A miniature solenoid valve sits on a metal plate, and its three ports need sealing from one another and from outside. The ports are about 1 mm across, in a row at 3 mm pitch, and carry exhaust, outlet and inlet air at up to 0.7 MPa. The plate has a round-ended recess for the seal, 3.9 wide, 9.9 long and 1.1 deep, centred on the row; the valve's flat base closes it, pulled down by two M1.6 screws. Expect 5 to 50 °C and 40,000 pieces a year.

Three O-rings would be tiny loose pieces at a 3 mm pitch, so a single strip of moulded NBR does the job.

It is three overlapping rounds of 3.6 mm, 9.6 mm long in all, which leaves 0.15 mm to the recess at the sides and ends. Each port gets a 1.6 mm hole, wider than the port, so a small misalignment does not cover it.

A carrier 0.8 mm thick holds the shape. Ribs on both faces bring it to 1.4 mm round the holes, and neighbouring ribs merge between the ports. In the 1.1 mm recess they are squeezed by 0.3 / 1.4 = 21%. The carrier itself stays clear of the clamping faces, so the two M1.6 screws compress only the ribs.

The part in OpenSCAD (millimetres):

```openscad
// Pilot gasket.

$fn = 96;

CARRIER_T = 0.8;
BEAD = 1;
PLATE_GASKET_T = 1.4;
PORT_PITCH = 3;
PAD_PORTS = [-PORT_PITCH, 0, PORT_PITCH];
PAD_WAYS = [for (x = PAD_PORTS) [1.6, [x, 0]]];

// The outline of round passages, wider by grow on each side.
module tracks(ways, grow = 0) {
    for (way = ways)
        translate(way[1])
            circle(d = way[0] + 2 * grow);
}

module gasket(ways, thickness) {
    linear_extrude(height = CARRIER_T, center = true)
        difference() {
            tracks(ways, BEAD);
            tracks(ways);
        }
    linear_extrude(height = thickness, center = true)
        difference() {
            tracks(ways, BEAD - 0.15);
            tracks(ways, 0.15);
        }
}

gasket(PAD_WAYS, PLATE_GASKET_T);
```
